Body of an air-driven indexing table, 300 a year, 8 bar. Datum: centre of underside; x right, y back, z up; mm.
- Bed: M6 screws at x, y ±77.5.
- Hub: 42 spigot, flange seated at z 9.5, six M5 screws from below on a 62 circle.
- Gears turning on it: 84 across.
- Thrust ring: 109.7 x 86 x 2.5, top at z 50.5, loaded with 20 kN. A felt wiper, 120 x 114, surrounds it.
- Drive pistons: 32 bore along y at x 50, z 25; M34x1 caps, 40 heads, flush at y ±90.
- Lock: 22 bore along x at z 34, M24x1 cover at x −90, 16 bush ending at x −42.5.
- Sequence valve: M24x1 plug from below, x −61.5.
- Throttle block: front face.
- G1/8 ports, left face. A feeds the lock's inner end, then, delayed, the rear drive end. B feeds the lock's outer end and the valve; the valve feeds Y and the throttle, which feeds the front drive end.

The caps set a 180 mm square. I mill it from 7075 plate, 50 mm high, because 300 a year don't repay a casting pattern, then hone the bores and anodise.

An 85 mm pocket clears the gears by 0.5 mm a side and steps out to a 110 mm recess for the thrust ring. The recess floor is at z 48 and the drive bore's top at z 41, so 7 mm of roof carry the ring. At the felt groove 6.7 mm remain. There 20 kN round a 98 mm circle, on an 8 mm lever, bends the wall with 69 N/mm², which 7075-T6 bears easily.

The air ways are straight drillings, mostly 3 mm. Eleven mouths are tapped M5 for a ball and set screw. A 1.2 mm choke between A and the rear drive end gives the lock its air first. Two slanted ways enter through the lock's mouth, so they need no plugs of their own.

The model, in build123d:

```python
"""Housing."""

from math import asin, atan2, cos, degrees, dist, radians, sin, sqrt, tan
from build123d import *

G18 = 9.73
G18_CORE = 8.8
POINT = tan(radians(31))  # slope of a drill's point
SEAL_W = 2
SEAL_LEAD = 0.3
LEAD_IN = 0.5 / tan(radians(30))  # length of the cone that leads a seal into its bore
UP = (0, 0, 1)
DOWN = (0, 0, -1)
RIGHT = (1, 0, 0)
BACK = (0, 1, 0)
FRONT = (0, -1, 0)


def steps(z, *rows, inside=False):
    """Section (d, z) of a stepped round from z upward. A row: d, its end, chamfers at its start and end."""
    points, side = [], 2 if inside else -2
    for d, end, *chamfers in rows:
        a, b = (*chamfers, 0, 0)[:2]
        points += [(d + side * a, z), (d, z + a), (d, end - b), (d + side * b, end)]
        z = end
    return list(dict.fromkeys((round(d, 6), round(z, 6)) for d, z in points))


def drilled(*drills):
    """Section (d, depth) that drills (d, depth) leave, the largest first."""
    points = [(drills[0][0], 0)]
    for (d, depth), (after, _) in zip(drills, [*drills[1:], (0, 0)]):
        points += [(d, depth), (after, depth + (d - after) / 2 * POINT)]
    return points


def widened(d, depth, section):
    """A hole's section with a counterbore or thread at its mouth."""
    return [(d, 0), (d, depth), (section[0][0], depth), *section[1:]]


def polar(r, *angles):
    return [(r * cos(radians(a)), r * sin(radians(a))) for a in angles]


def towards(mouth, end):
    """Mouth, direction and depth of a slanted drilling."""
    depth = dist(mouth, end)
    return mouth, tuple((b - a) / depth for a, b in zip(mouth, end)), depth


SIDE, HEIGHT, EDGE, HOLE_EDGE, MOUTH_EDGE = 180, 50, 0.5, 0.3, 0.2
HALF = SIDE / 2
MOUNTS = [(x, y) for x in (-77.5, 77.5) for y in (-77.5, 77.5)]
MOUNT_D, MOUNT_HEAD = 6.6, (11, 18)  # for ISO 4762 M6
CENTRING = (9, 2.1)  # H7 seats for two centring rings
POCKET_D, FLOOR = 85, 9.5
HUB_SEAT, HUB_SCREWS, HUB_HEAD = 42, polar(31, *range(0, 360, 60)), (10, 5.2)
THRUST_D = 110
THRUST_T = 2.5
GREASE_R = 49
FELT_D, FELT, FELT_DEEP = 120, 3, 2.3  # wiper under the plate
NUT_ROOM = (48, 7)  # for a socket spanner on the column nut
CLIP_TAPS, CLIP_TAPPED = [((-77, -HALF, 24), BACK), ((-HALF, -83, 13), RIGHT)], 4.5  # blind M5, for a hose clip or earth strap
LABEL_AT, LABEL, LABEL_DEEP = (64, 24.5), (43, 16), 0.5  # recess for the type label
PLATE_Z = 50.5
THRUST_Z = PLATE_Z - THRUST_T
RACK_X, RACK_Z, BORE = 50, 25, 32
CAP_D = 40
CAP_T = 3
CAP_THREAD, CAP_L = 34, 13  # M34x1
CROWN_Z = 29
LOCK_Z = 34
LOCK_BORE = 22
LOCK_FLOOR = 37
LOCK_TIP = 33.5
LOCK_HEAD = 28
LOCK_CAM = 2
HEAD_D = LOCK_BORE - 0.15
GUIDE_D = 16
COVER_THREAD = 24
COVER_L = 8
POPPET_X = -LOCK_TIP - LOCK_HEAD
POPPET_BORE = 4
CHAMBER_THREAD = 24
CHAMBER_TAPPED = 7
CHAMBER_TOP = 8.5
POPPET_SEAT = 0.2
POPPET_D = POPPET_BORE - 0.05
POPPET_STEM = 15
POPPET_THROAT = POPPET_BORE + 1  # the seal passes the cross drilling untouched
POPPET_TOP = LOCK_Z - HEAD_D / 2 + LOCK_CAM - POPPET_D / 2 + EDGE
CHAMBER = [*steps(0, (CHAMBER_THREAD, CHAMBER_TAPPED), (CHAMBER_THREAD - 1, CHAMBER_TOP), (POPPET_THROAT, POPPET_STEM, POPPET_SEAT), inside=True),
           *steps(POPPET_STEM + LEAD_IN, (POPPET_BORE, POPPET_TOP + 1))]
THROTTLE_X = -20
THROTTLE_TOP = 27
THROTTLE_SCREWS = [(-12, -4.5), (12, -4.5)]
INLET = (6, -14)
OUTLET = (-5.5, -8.5)
PORT_A, PORT_B, PORT_Y, PORT_TAPPED, PORT_CORE, PORT_WAY = (-26, 39), (-44, 24), (-61, 9.5), 9, 13, 6
WAY_D, BALL_D, GRUB_TOP, GRUB_L, GRUB_TAPPED, GRUB_CORE = 3, 4, 0.5, 5, 7, 4.2  # ball 4 behind M5x5
BALL_RISE = sqrt(BALL_D**2 - WAY_D**2) / 2  # from its seat to a ball's centre
BALL_DEEP = GRUB_TOP + GRUB_L + BALL_D / 2
GRUB_DEEP = BALL_DEEP + BALL_RISE - (GRUB_CORE - WAY_D) / 2 * POINT
A_X, A_Y, B_X, B_LOCK_X, Y_X, FEED_Y, LOW_Z, END_X, END_Y = -55, 64, -59, -79, -70.5, -69.7, 6, 35, 75
IN_X, IN_Z, OUT_X, OUT_Z = THROTTLE_X + INLET[0], THROTTLE_TOP + INLET[1], THROTTLE_X + OUTLET[0], THROTTLE_TOP + OUTLET[1]
PORTS, PORT_WAYS = [PORT_A, PORT_B, PORT_Y], [(PORT_A, HALF + A_X + 1), (PORT_B, HALF + B_X + 2)]
Y_WAY = towards((Y_X, -HALF - 0.25, IN_Z), (POPPET_X, 0, IN_Z))  # from the sequence valve to port Y
BALL_WAYS = [  # mouth, direction, depth
    Y_WAY,
    ((A_X, -HALF, PORT_A[1]), BACK, HALF + A_Y),  # A through the lock's inner end
    ((A_X, A_Y, HEIGHT), DOWN, HEIGHT - LOW_Z),
    ((-HALF, A_Y, LOW_Z), RIGHT, HALF + END_X),
    ((END_X, HALF, LOW_Z), FRONT, HALF - END_Y),
    ((END_X, END_Y, HEIGHT), DOWN, HEIGHT - LOW_Z),  # into the cylinder's rear end
    ((OUT_X, FEED_Y, HEIGHT), DOWN, HEIGHT - LOW_Z),  # from the throttle
    ((-HALF, FEED_Y, LOW_Z), RIGHT, HALF + END_X),
    ((END_X, -HALF, LOW_Z), BACK, HALF + FEED_Y),
    ((END_X, -END_Y, HEIGHT), DOWN, HEIGHT - LOW_Z),  # into the cylinder's front end
    ((-HALF, 33, PORT_A[1]), RIGHT, HALF + A_X),  # plugged gauge point on A
]
CHOKE_D, CHOKE = 1.2, ((END_X, HALF, LOW_Z), FRONT, HALF - A_Y)  # the lock gets A first, and the rack returns at 0.2 m/s
OPEN_WAYS = [((IN_X, -HALF, IN_Z), BACK, HALF + PORT_Y[0]), ((OUT_X, -HALF, OUT_Z), BACK, HALF + FEED_Y)]
VENT = ((0, HALF, FLOOR + 2.5), FRONT, HALF - POCKET_D / 2)  # vent and drain of the gear pocket
PLAIN_WAYS = [*OPEN_WAYS, ((-HALF, PORT_Y[0], IN_Z - 1), RIGHT, HALF + IN_X), VENT]  # port Y's flat floor starts the way to the throttle
B_SIDE = polar(LOCK_BORE / 2 - 1, degrees(atan2(PORT_B[1] - LOCK_Z, PORT_B[0])))[0]
B_WAYS = [  # drilled through the lock's mouth: to port B, and to the sequence valve
    towards((B_LOCK_X - 1, B_SIDE[0], LOCK_Z + B_SIDE[1]), (B_X, *PORT_B)),
    towards((B_LOCK_X - 1.5, 0, LOCK_Z - LOCK_BORE / 2 + 1), (POPPET_X - 5, 0, CHAMBER_TOP - 1.7)),
]
GREASE_WAY = 2
GREASE_Y = 22.5
GREASE_Z = 44.5
GREASE_ANGLE = 180 - degrees(asin(GREASE_Y / GREASE_R))
GREASE_RISER = (*polar(GREASE_R, GREASE_ANGLE)[0], THRUST_Z)
GREASE_WAYS = [((-HALF, GREASE_Y, GREASE_Z), RIGHT, HALF + GREASE_RISER[0]),  # up into a pocket of the thrust ring
               ((23, HALF, CROWN_Z), FRONT, 54)]  # to the notches, pawl and gear
THROTTLE_TAPS, THROTTLE_TAPPED = [(THROTTLE_X + x, -HALF, THROTTLE_TOP + z) for x, z in THROTTLE_SCREWS], 10.5
CAP_TAPPED, CAP_CORE, COVER_TAPPED, COVER_CORE = CAP_L + 1.5, CAP_L + 3.2, COVER_L + 1.5, 13
CYLINDER_END = [*steps(0, (CAP_D, CAP_T), (CAP_THREAD + 1, CAP_T + SEAL_W, SEAL_LEAD), (CAP_THREAD, CAP_TAPPED), (CAP_THREAD - 1, CAP_CORE), inside=True),
                (BORE, CAP_CORE + LEAD_IN), (BORE, HALF)]
LOCK_CYLINDER = [*steps(0, (COVER_THREAD + 1, SEAL_W, SEAL_LEAD), (COVER_THREAD, COVER_TAPPED), (COVER_THREAD - 1, COVER_CORE), inside=True),
                 *steps(COVER_CORE + LEAD_IN, (LOCK_BORE, LOCK_FLOOR), (GUIDE_D, 50, SEAL_LEAD), inside=True)]
MOUTHS = [  # diameter, direction and places of the housing's mouths whose edges are broken
    *[(5, way, [mouth for mouth, along, *_ in BALL_WAYS + GREASE_WAYS + CLIP_TAPS if along == way]) for way in (DOWN, RIGHT, BACK, FRONT)],
    (5, BACK, [(Y_X, -HALF, IN_Z)]), (WAY_D, FRONT, [VENT[0]]), (G18, RIGHT, [(-HALF, *port) for port in PORTS]),
    (HUB_HEAD[0], UP, [(*place, 0) for place in HUB_SCREWS]),
    (CENTRING[0], UP, [(*place, 0) for place in MOUNTS[1:3]]), (MOUNT_D, UP, [(*place, 0) for place in MOUNTS[::3]]),
    (NUT_ROOM[0], UP, [(0, 0, 0)]), (CHAMBER_THREAD, UP, [(POPPET_X, 0, 0)]),
    (CAP_D, BACK, [(RACK_X, -HALF, RACK_Z)]), (CAP_D, FRONT, [(RACK_X, HALF, RACK_Z)]),
]


def turn(outside, inside=(), grooves=(), mode=Mode.ADD):
    """Revolves a section about z and cuts its grooves (d, z, width)."""
    inside = inside or [(0, outside[0][1]), (0, outside[-1][1])]
    with BuildSketch(Plane.XZ) as section:
        Polygon(*dict.fromkeys((d / 2, z) for d, z in [*outside, *inside[::-1]]), align=None)
        for d, z, width in grooves:
            with Locations((d / 2, z)):
                Rectangle(5, width, align=Align.MIN, mode=Mode.SUBTRACT)
    return revolve(section.sketch, Axis.Z, mode=mode)


def face_groove(middle, width, low, high):
    turn(steps(low, (middle + width, high)), steps(low, (middle - width, high)), mode=Mode.SUBTRACT)


def holes(section, way, *mouths):
    with BuildPart() as tool:
        turn(section)
    add([at(mouth, way) * tool.part for mouth in mouths], mode=Mode.SUBTRACT)


def at(point, way):
    across = Vector(UP).cross(Vector(way)) * way[0] if way[0] else RIGHT
    return Location(Plane(point, x_dir=across, z_dir=way))


def level(places, z):
    return [(x, y, z) for x, y in places]


def block(low, high, mode=Mode.SUBTRACT):
    with Locations(low):
        Box(*(Vector(high) - Vector(low)), align=Align.MIN, mode=mode)


with BuildPart() as p:
    block((-HALF, -HALF, 0), (HALF, HALF, HEIGHT), Mode.ADD)
    chamfer(p.edges().filter_by(Axis.Z), EDGE)
    chamfer(p.edges().filter_by(Plane.XY), EDGE)
    holes(steps(0, (THRUST_D, HEIGHT - THRUST_Z), (POCKET_D, HEIGHT - FLOOR), (HUB_SEAT, HEIGHT)), DOWN, (0, 0, HEIGHT))
    holes(steps(0, NUT_ROOM), UP, (0, 0, 0))
    face_groove(FELT_D - FELT, FELT, HEIGHT - FELT_DEEP, HEIGHT)
    holes(steps(0, (*MOUNT_HEAD, HOLE_EDGE), (MOUNT_D, HEIGHT), inside=True), DOWN, *level(MOUNTS, HEIGHT))
    holes(steps(0, CENTRING), UP, *level(MOUNTS[1:3], 0))
    holes(steps(0, HUB_HEAD, (5.5, FLOOR)), UP, *level(HUB_SCREWS, 0))
    holes(CYLINDER_END, BACK, (RACK_X, -HALF, RACK_Z))
    holes(CYLINDER_END, FRONT, (RACK_X, HALF, RACK_Z))
    holes(LOCK_CYLINDER, RIGHT, (-HALF, 0, LOCK_Z))
    holes(CHAMBER, UP, (POPPET_X, 0, 0))
    holes(steps(0, (G18, PORT_TAPPED), (G18_CORE, PORT_CORE)), RIGHT, (-HALF, *PORT_Y))
    for port, depth in PORT_WAYS:
        holes(widened(G18, PORT_TAPPED, drilled((G18_CORE, PORT_CORE), (PORT_WAY, depth))), RIGHT, (-HALF, *port))
    for d, ways in ((WAY_D, BALL_WAYS), (GREASE_WAY, GREASE_WAYS)):
        for mouth, way, depth in ways:
            holes(widened(5, GRUB_TAPPED, drilled((GRUB_CORE, GRUB_DEEP), (d, depth + 2))), way, mouth)
    for mouth, way, depth in PLAIN_WAYS:
        holes(drilled((WAY_D, depth + 2)), way, mouth)
    for d, (mouth, way, depth) in ((CHOKE_D, CHOKE), *((WAY_D, way) for way in B_WAYS)):
        holes(drilled((d, depth)), way, mouth)
    holes(drilled((GREASE_WAY, THRUST_Z - GREASE_Z + 1.5)), DOWN, GREASE_RISER)
    for mouth, way in CLIP_TAPS:
        holes(widened(5, CLIP_TAPPED, drilled((GRUB_CORE, CLIP_TAPPED + 1.5))), way, mouth)
    holes(widened(3, THROTTLE_TAPPED, drilled((2.5, THROTTLE_TAPPED + 1.5))), BACK, *THROTTLE_TAPS)
    with BuildSketch(Plane.YZ.offset(-HALF)), Locations(LABEL_AT):
        SlotOverall(*LABEL)
    extrude(amount=LABEL_DEEP, mode=Mode.SUBTRACT)
    chamfer(p.edges(Select.LAST).group_by(Axis.X)[0], MOUTH_EDGE)
    for d, way, mouths in MOUTHS:
        holes([(d + 2 * MOUTH_EDGE, 0), (d - 2 * MOUTH_EDGE, 2 * MOUTH_EDGE)], way, *mouths)

result = p.part
```
